A lifting column of 2 mm aluminium sheet, 250 wide, carries a monitor high on its front, and is lifted by two screws much lower down. Between the two, the thin front needs stiffening, and the monitor needs a flat seat.

Heights from the lifting screws, widths from the column's middle:
- Lifting screws: M6, at 8 to either side. They must be able to settle 1 mm sideways.
- The lift force, up to 1,200 N, acts 46 behind the column's face.
- Monitor, 420 high: VESA 100, M4, centred at 497, with a 40 mm hole for its leads.
- Monitor back and console rear wall both lie 5 ahead of the column's face.
- A microphone bar at 173 to 203 bridges the part, with a recess 44.6 wide and 5.3 deep.
- In full view between console and monitor; wiped daily.

One per cart, 80 carts a year.

The lift force bends the column's front with 1,200 × 0.046 = 55 N m at worst, and a 2 mm wall alone is limp. The neighbours leave 5 mm of thickness, and stiffness goes with its cube: a 5 mm strip is 125 / 8 = 16 times as stiff as the same width of wall.

I laser-cut it from 5052 in one length, from 36 below the lifting screws to 562 above. It is 44 wide, to pass the microphone bar's recess. At the monitor it widens to a head 130 square, which leaves almost 13 mm of metal beyond the VESA holes.

The lifting screws get slots drawn out by 1 mm to each side. The strip itself is held by two M4 threads tapped into it, with the screws coming from inside the column. One lies behind the microphone bar and one behind the monitor, so the visible face stays plain and easy to wipe. It is too long to tumble, so it is brushed before it is coated.

The part in build123d (millimetres):

```python
"""Strip. Stiffens the column's front from the lifting screws to the monitor, whose seat is its head.

The origin lies on the column's front face, 611 below the lifting screws; z points up, and the visible face looks toward -y.
"""

from build123d import *

RIGHT, REAR, UP = Vector(1, 0, 0), Vector(0, 1, 0), Vector(0, 0, 1)
FRONT = -REAR
SIDES = (-1, 1)


def seat(x, y, z, way=UP):
    """The place of a screw, nut or fitting: its origin lies on the work, and its z points away from it."""
    return Location(Plane((x, y, z), z_dir=way))


def within(frame, seats):
    return [frame * place for place in seats]


def grid(x, y, across, along):
    return [(x + i * across / 2, y + k * along / 2) for i in SIDES for k in SIDES]


def both_sides(half):
    """A symmetric outline, anticlockwise, from its right half."""
    return [(-x, y) for x, y in reversed(half)] + list(half)


CLEAR = {2: 2.4, 2.2: 2.4, 2.9: 3.2, 3: 3.4, 3.5: 4, 4: 4.5, 5: 5.5, 6: 6.6, 8: 9, 10: 11}
THIN, SHEET = 1.5, 2  # aluminium sheet, bent at a radius of its thickness
FLOAT = 1  # to either side, in the slots of the lifting screws, for the error of the column's folds
BRACKET_Z = 611
BRACKET_SCREW_X = 8
STRIP_W, STRIP_T, STRIP_BOTTOM, STRIP_HEAD = 44, 5, 575, 130
MIC_Z = 799
CONSOLE = Pos(0, 0, 588)
BRACKET_SCREWS = [seat(s * BRACKET_SCREW_X, -STRIP_T - SHEET, BRACKET_Z - CONSOLE.position.Z, FRONT) for s in SIDES]
MONITOR = Pos(0, 0, 1108)
PAN_INSIDE = -STRIP_T - THIN
MOUNT_T = 3
VESA = 100
MONITOR_PORT = 40
VESA_SCREWS = [seat(x, PAN_INSIDE - MOUNT_T, z, FRONT) for x, z in grid(0, 0, VESA, VESA)]
STRIP_SCREWS = [seat(0, SHEET, z, REAR) for z in (MIC_Z, 1000)]


def about(size, middle=0):
    return middle - size / 2, middle + size / 2


def rounds(seats, d, span, mode=Mode.ADD):
    """A round boss at each seat, between two heights above it."""
    with Locations(*(place * Pos(0, 0, sum(span) / 2) for place in seats)):
        Cylinder(d / 2, abs(span[1] - span[0]), mode=mode)


def holes(seats, d, depth, above=1):
    rounds(seats, d, (-depth, above), Mode.SUBTRACT)


def slots(seats, d, way, depth):
    """Holes that are drawn out by the float to either side, along that way."""
    for place in seats:
        raised(oblong(d + 2 * FLOAT, d, d / 2), Plane(place.position, way, Plane(place).z_dir), (-depth, 1), Mode.SUBTRACT)


def raised(sketch, plane, span, mode=Mode.ADD):
    """Extrudes a flat sketch between two heights above a plane."""
    extrude(plane.offset(min(span)) * sketch, abs(span[1] - span[0]), dir=plane.z_dir, mode=mode)


def outline(points, radius=0):
    with BuildSketch() as shape:
        Polygon(*points, align=None)
        if radius:
            fillet(shape.vertices(), radius)
    return shape.sketch


def oblong(width, height, radius, centres=((0, 0),)):
    with BuildSketch() as shape:
        with Locations(*centres):
            if 2 * radius < min(width, height):
                RectangleRounded(width, height, radius)
            else:
                SlotOverall(max(width, height), min(width, height), rotation=90 * (height > width))
    return shape.sketch


low, high = about(STRIP_HEAD, MONITOR.position.Z)
with BuildPart() as strip:
    raised(outline(both_sides([(STRIP_W / 2, STRIP_BOTTOM), (STRIP_W / 2, low), (STRIP_HEAD / 2, low), (STRIP_HEAD / 2, high)]), 5), Plane.XZ, (0, STRIP_T))
    holes(STRIP_SCREWS, 4, SHEET + STRIP_T)
    slots(within(CONSOLE, BRACKET_SCREWS), CLEAR[6], RIGHT, SHEET + STRIP_T)
    holes(within(MONITOR, VESA_SCREWS), CLEAR[4], MOUNT_T + THIN + STRIP_T)
    holes([MONITOR * seat(0, 0, 0, REAR)], MONITOR_PORT, STRIP_T)

result = strip.part
```
